In a 200 V motor, each of the core's twelve slots needs insulation between its iron and the coils. The stack is 70 mm long. A slot lies between two parallel-sided teeth, 15 mm wide and 30 degrees apart; it runs from 55 to 71.5 mm from the axis, measured along a tooth, and opens into the 106 mm bore through a mouth 4.6 mm wide. A 3.6 mm winding needle passes through that mouth. At both ends, insulators 5 mm high stand on the teeth and leave room beside them for the liner. Wire and iron must be 3 mm apart along any surface. The winding is expected to reach about 125 °C. We use 72,000 a year.

The liner must insulate, take little room from the copper and survive the needle. One sheet of 0.25 mm PET, folded to the slot's shape, does this without a seam in the slot. It leaves 4.6 - 0.5 = 4.1 mm in the mouth for the 3.6 mm needle.

The sheet is 76 mm long, so a 3 mm cuff stands out of each end and gives the required distance at the stack's edges. Its two lips run down through the mouth almost to the bore, which covers the tooth tips where the wire enters.

It is cut from the roll on a steel-rule die and folded over a hot form, so the bends stay put until the coils trap it. The bends' inside radii are 0.3 mm in the slot's hollow corners. PET is good to about 130 °C, so the margin over the expected winding temperature is small.

The part in build123d (millimetres):

```python
"""Slot liner."""

import math
from functools import cache
from build123d import *

SHEET = 0.5
SHEETS = 140
STACK_L = SHEET * SHEETS
TEETH = 12
TOOTH_W = 15
SHOE_R = 55
YOKE_R = 71.5
SLOT_MOUTH = 4.6
PUNCH_CORNER = 0.3
PAPER_T, CUFF, LIP_R = 0.25, 3, 53.2


def polar(r, degrees):
    return r * math.cos(math.radians(degrees)), r * math.sin(math.radians(degrees))


def turned(xy, degrees):
    return polar(math.hypot(*xy), math.degrees(math.atan2(xy[1], xy[0])) + degrees)


def outline(points, plane=Plane.XY):
    """A face through the points; a third number rounds that corner."""
    with BuildSketch(plane) as sketch:
        with BuildLine():
            Polyline(*[p[:2] for p in points], close=True)
        make_face()
        for x, y, *radius in points:
            if radius:
                fillet(sketch.vertices().sort_by_distance((x, y, 0))[0], radius[0])
    return sketch.sketch


def slot_wall(start, inset=0.0):
    """The wall of the slot on +x, drawn in by inset, from x = start in its mouth round to the mouth's other side; each corner has its radius."""
    half, mouth, flank = 180 / TEETH, SLOT_MOUTH / 2 - inset, TOOTH_W / 2 + inset
    (cos, sin), shoe, yoke, hollow = polar(1, half), SHOE_R + inset, YOKE_R - inset, PUNCH_CORNER + PAPER_T - inset
    side = [(start, mouth, 0), ((shoe - mouth * sin) / cos, mouth, PUNCH_CORNER + inset), *[(*turned((r, -flank), half), hollow) for r in (shoe, yoke)]]
    return [*[(x, -y, r) for x, y, r in side], (yoke / cos, 0, hollow), *side[::-1]]


@cache
def make_slot_liner():
    """It lines the slot on +x; z = 0 is the stack's front face."""
    faces = [p if p[2] else p[:2] for p in (*slot_wall(LIP_R), *slot_wall(LIP_R, PAPER_T)[::-1])]
    with BuildPart() as liner:
        extrude(outline(faces, Plane.XY.offset(-CUFF)), amount=STACK_L + 2 * CUFF, dir=(0, 0, 1))
    return liner.part


result = make_slot_liner()
```
